A side door on our litter robot has a skin on a frame, and this is the frame's cross member, one above and one below. With two doors that makes 40 a year, all alike.

It fits between two uprights, 20 mm square, whose facing sides are 836 mm apart. The skin lies on its front; the frame is 20 mm deep. On the upper one, 171 mm off the middle and 28 mm behind its back, a door stay pulls with 280 N square to the door and 310 N along it. It pulls on a lug that is welded to the member's back there.

On one door the lower member also carries three rubber buffers that keep the bins from sliding out. They sit on its back at the middle and 280 mm either side, each on an M6 stud 18 mm long. A full bin of 12 kg leans on its buffer with 15 N when the machine stands across a 1 in 8 ramp. Outdoor use, with knocks as bins are pushed in.

The buffers' studs decide the wall. In a 2 mm wall an M6 thread has only two turns; 3 mm gives three, enough for a 15 N push with knocks on top. So this is 20 mm square tube with a 3 mm wall, in 6061-T6 to be welded between the uprights. The stay's pull bends the upper one with about 57 N m. With its rounded corners the tube has a section modulus of 924 mm³, so that makes 62 MPa. This decides the alloy: beside the lug's weld 6063-T6 would keep a proof strength of only 55 to 65 MPa, which leaves no reserve. 6061-T6 keeps about 105 MPa there, 1.7 times the stress. The model below shows the tube without the stay's lug.

It is sawn to 836 mm. Three holes, at the middle and 280 mm either side, go through both walls and are tapped M6 in one pass. The 18 mm stud just reaches the second wall.

Only one member in four carries buffers. All are tapped the same, so nobody can weld the wrong one into a frame.

The part in FreeCAD (millimetres):

```python
"""Side rail, of 6061-T6 for its strength beside the stay lug's weld. Tapped through both walls for the buffers that keep the bins home."""

import FreeCAD as App
import Part
from FreeCAD import Vector

BIN_XS = (-280, 0, 280)
SIDE_PIVOT = (471, 279)
ARM_R = 33
DOOR_TUBE = 20
SIDE_RAIL_WALL = 3
SIDE_STILE_X = SIDE_PIVOT[0] - ARM_R - DOOR_TUBE / 2
RUBBER_BUFFER_THREAD = 6  # thread, major diameter


def rounded_bar(w, h, r, length):
    """Rectangular bar along z, about its middle, with its long edges rounded."""
    bar = Part.makeBox(w, h, length, Vector(-w / 2, -h / 2, -length / 2))
    long_edges = [e for e in bar.Edges if abs(e.CenterOfMass.z) < 1e-6]
    return bar.makeFillet(r, long_edges)


def box_tube(w, h, wall, length):
    """Rectangular tube along z, about its middle."""
    outer = rounded_bar(w, h, wall + 0.5, length)
    inner = rounded_bar(w - 2 * wall, h - 2 * wall, 0.5, length + 2)
    return outer.cut(inner)


def bin_buffer_taps():
    return [
        Part.makeCylinder(RUBBER_BUFFER_THREAD / 2, 2 * DOOR_TUBE, Vector(-DOOR_TUBE, 0, x), Vector(1, 0, 0))
        for x in BIN_XS
    ]


rail = box_tube(DOOR_TUBE, DOOR_TUBE, SIDE_RAIL_WALL, 2 * SIDE_STILE_X - DOOR_TUBE)
rail = rail.cut(bin_buffer_taps())

result = rail
Part.show(result)
```
